- Ties the two front legs of a spraying drone's landing gear together, so that they don't spread on landing.
- Datum: the aircraft's middle plane. The legs' axes cross the bar's axis at ±170 mm; the legs are 18 mm tubes, 16° off square to the bar.
- At each end a two-part clamp grips the bar in a 12 mm round seat, which reaches 34 mm inward from the leg's axis.
- One M3 bolt crosses clamp and bar at each end, 24 mm from the leg's axis. Both bolts are parallel.
- Pull on a 3 g landing on one skid: 220 N.
- Outdoors, with chemical mist and daily rinsing. Light weight matters.
- 4,000 a year.

This is a plain tie, so a sawn length of tube does the job: 6061-T6, 12 mm outside to suit the clamps, with a 1.5 mm wall. No tooling is needed beyond a drill jig. Anodising protects it from the chemicals.

The load is small. At the bolt holes 39 mm² remains, so 220 N gives under 6 MPa. On the M3 bolt the two walls bear 220 / (2 × 3 × 1.5) = 24 MPa.

The bar is 316 mm long. Each end stops 12 mm short of the leg's axis, about 1 mm clear of the slanting leg at the closest, so the clamp can close on both tubes without the bar fouling. The 3.4 mm holes are 292 mm apart and go through both walls. They leave 12 mm of tube beyond the bolt.

The model, in build123d:

```python
"""Front crossbar."""

from math import hypot, radians, tan
from build123d import *

CLEAR = {3: 3.4, 4: 4.5, 5: 5.5}  # ISO 273 clearance holes
FRAME_Y, FRAME_Z = 168, 348
SOCKETS = {False: (125, -61), True: (129, -32)}  # leg sockets, front and rear
SKID_D = 18
LEG_SPLAY = 16
LEG_KINK_Z = 304
KNEE_Y = {False: -368, True: 270}
CROSSBAR_Z, CROSSBAR_D, CROSSBAR_WALL = 162, 12, 1.5
CROSSBAR_END, CROSSBAR_BOLT = 12, 24  # from the leg's axis


def slope(angle):
    return tan(radians(angle))


def leg(rear):
    """The left skid's leg: its end in the socket, the kink under that, and the knee on the floor."""
    x, y = SOCKETS[rear][0], (FRAME_Y - SOCKETS[rear][1]) * (1 if rear else -1)
    out = hypot(KNEE_Y[rear] - y, LEG_KINK_Z - SKID_D / 2) * slope(LEG_SPLAY)
    return [Vector(x, y, FRAME_Z - 4), Vector(x, y, LEG_KINK_Z), Vector(x + out, KNEE_Y[rear], SKID_D / 2)]


def tee_place(side, rear):
    """Where a crossbar meets a leg: x along the bar, z along the bolts."""
    _, kink, knee = leg(rear)
    up = kink - knee
    at = knee + up * ((CROSSBAR_Z - knee.Z) / up.Z)
    return Plane((side * at.X, at.Y, at.Z), (-side, 0, 0), Vector(-side, 0, 0).cross(up)).location


def crossbar_half(rear):
    return tee_place(1, rear).position.X - CROSSBAR_END


rear = False

half = crossbar_half(rear)
with BuildPart() as part:
    with BuildSketch(Plane.YZ):
        Circle(CROSSBAR_D / 2)
        Circle(CROSSBAR_D / 2 - CROSSBAR_WALL, mode=Mode.SUBTRACT)
    extrude(amount=half, both=True)
    with GridLocations(2 * (half + CROSSBAR_END - CROSSBAR_BOLT), 0, 2, 1):
        Hole(CLEAR[3] / 2)

result = part.part
```
